- Part of a welded fork that holds a robot's front swing arm. It joins the fork's inner plate to its outer cheek, over the arm.
- Datum: the pivot axis, and the inner plate's face. The cheek's face is 73 mm out, and the cheek reaches 85 mm above the axis.
- The arm's boss, 46 mm in radius, turns below.
- A closing plate, cut to suit, is welded in from below with its underside 50 mm above the axis.
- Two bracket posts, 90 mm apart, stand beside the hood from 65 mm above the axis and are welded to it. One 6 mm gusset stands on top, 30 mm to one side of the middle.
- Worst load on the cheek, at the axis, at the wheel's peak torque: 10 kN fore and aft and 13 kN upward.
- Mud and water; painted. 120 a year.

The cheek hangs from this piece, and the fore-and-aft force below it twists the hood by about 10 kN x 65 mm = 650 N m. An open 5 mm channel would see over 500 MPa of shear from that. Shut into a box by the closing plate, it sees 650,000 / (2 x 85 x 25 x 5) = 31 MPa. The upward force bends the box at the inner plate: 13,000 N x 79 mm over a section modulus of 8,200 mm3 is 125 MPa, which S355 bears.

So the hood is a channel, 90 wide outside to meet both posts, with its top 80 mm above the axis. Its legs are 36 deep and end at 44 mm, 6 below the closing plate, which leaves a ledge for the weld. They stand far enough apart to miss the round boss.

It is 5 mm S355, laser-cut and bent twice at an inner radius of 7. The flat left between the bends reaches 33 mm from the middle, enough to carry the gusset. Two bends replace two long corner welds.

The part in CadQuery (millimetres):

```python
"""Front hood. The origin is the middle of its top, 80 above the pivot's axis, at the inner plate's face; y is up and z runs out to the cheek."""

import cadquery as cq

HOOD_HALF = 45
HOOD_LEG = 36
HOOD_T = 5
HOOD_BEND = 7
BOSS_L = 62
SEAL_DEPTH = 7.5
COLLAR_L = 12.5
STACK = BOSS_L + 2 * (COLLAR_L - SEAL_DEPTH)
HOOD_L = STACK + 1

inside = (
    cq.Workplane("XY", origin=(0, -HOOD_LEG, 0))
    .box(2 * (HOOD_HALF - HOOD_T), HOOD_LEG - HOOD_T, HOOD_L, centered=(True, False, False))
    .edges("|Z and >Y")
    .fillet(HOOD_BEND)
)

result = (
    cq.Workplane("XY", origin=(0, -HOOD_LEG, 0))
    .box(2 * HOOD_HALF, HOOD_LEG, HOOD_L, centered=(True, False, False))
    .edges("|Z and >Y")
    .fillet(HOOD_BEND + HOOD_T)
    .cut(inside)
)
```
